At each end of a cabinet's front, a strip has to fill the space between the end wall and the door opening, so that the door's seal finds a flat face there. Take the door's hinge axis as x = 0, positive toward the end wall, and z from the floor.

- The end wall's inner face is at x = 5.
- Above and below are the cabinet's folded front edges, 2 mm thick, ending at z = 62 and z = 376. The strip must be flush with their front.
- The seal bears from x = -37 to x = -23 over the full height.
- Two hinge arms, 8 thick, pass through the front at z = 96 to 104 and 328 to 336. They reach from the end wall to x = -21 and are welded in.

Keep the opening as wide as you can, since equipment goes in through it. The same part should fit left and right. 160 a year, powder-coated with the cabinet.

The seal decides the width. The strip starts at the end wall, x = 5, and ends at x = -38, just 1 past the seal's inner edge, so the opening loses nothing more. That makes 43 x 314.

It is 2 mm DC01, the same as the folded edges above and below. Butted between them, it gives the seal one level face round the corner.

Two notches let the hinge arms through. Each is 8.3 high, which leaves 0.15 above and below an arm for fitting and welding. They stop at x = -21.15, nearly 2 outside the seal's band, so the weld there doesn't disturb the seal.

The strip is a plain laser-cut flat without bends or one-sided features. Turned over about its long axis, it fits the other end of the cabinet with the notches still at the right heights.

The model, in CadQuery:

```python
"""Door jamb. Welded flush between the shell's returns; x = 0 is the hinges' axis, y is the height from the floor, and the hinge arms are welded into its notches."""

import cadquery as cq

WELD_GAP = 0.3
CABINET_L = 1300
CABINET_LOW = 42
CABINET_TOP = 396
CABINET_H = CABINET_TOP - CABINET_LOW
CABINET_T = 2
CABINET_RETURN = 20
OPENING_L, OPENING_H = 1210, CABINET_H - 2 * CABINET_RETURN  # returns and jambs make one flat frame round it for the seals
DOOR_Z = (CABINET_LOW + CABINET_TOP) / 2
HINGE_ZS = [104, 336]
HINGE_IN, HINGE_T, HINGE_REACH = 7, 8, 21  # the hinges lie outside the seals

wall = HINGE_IN - CABINET_T
jamb_l = (CABINET_L - OPENING_L) / 2 - CABINET_T
notch_l = wall + HINGE_REACH + WELD_GAP / 2

notches = (
    cq.Workplane("XY")
    .pushPoints([(wall - notch_l / 2, z - HINGE_T / 2) for z in HINGE_ZS])
    .rect(notch_l, HINGE_T + WELD_GAP)
    .extrude(CABINET_T, both=True)
)
jamb = (
    cq.Workplane("XY")
    .center(wall - jamb_l / 2, DOOR_Z)
    .box(jamb_l, OPENING_H, CABINET_T)
    .cut(notches)
)

result = jamb
```
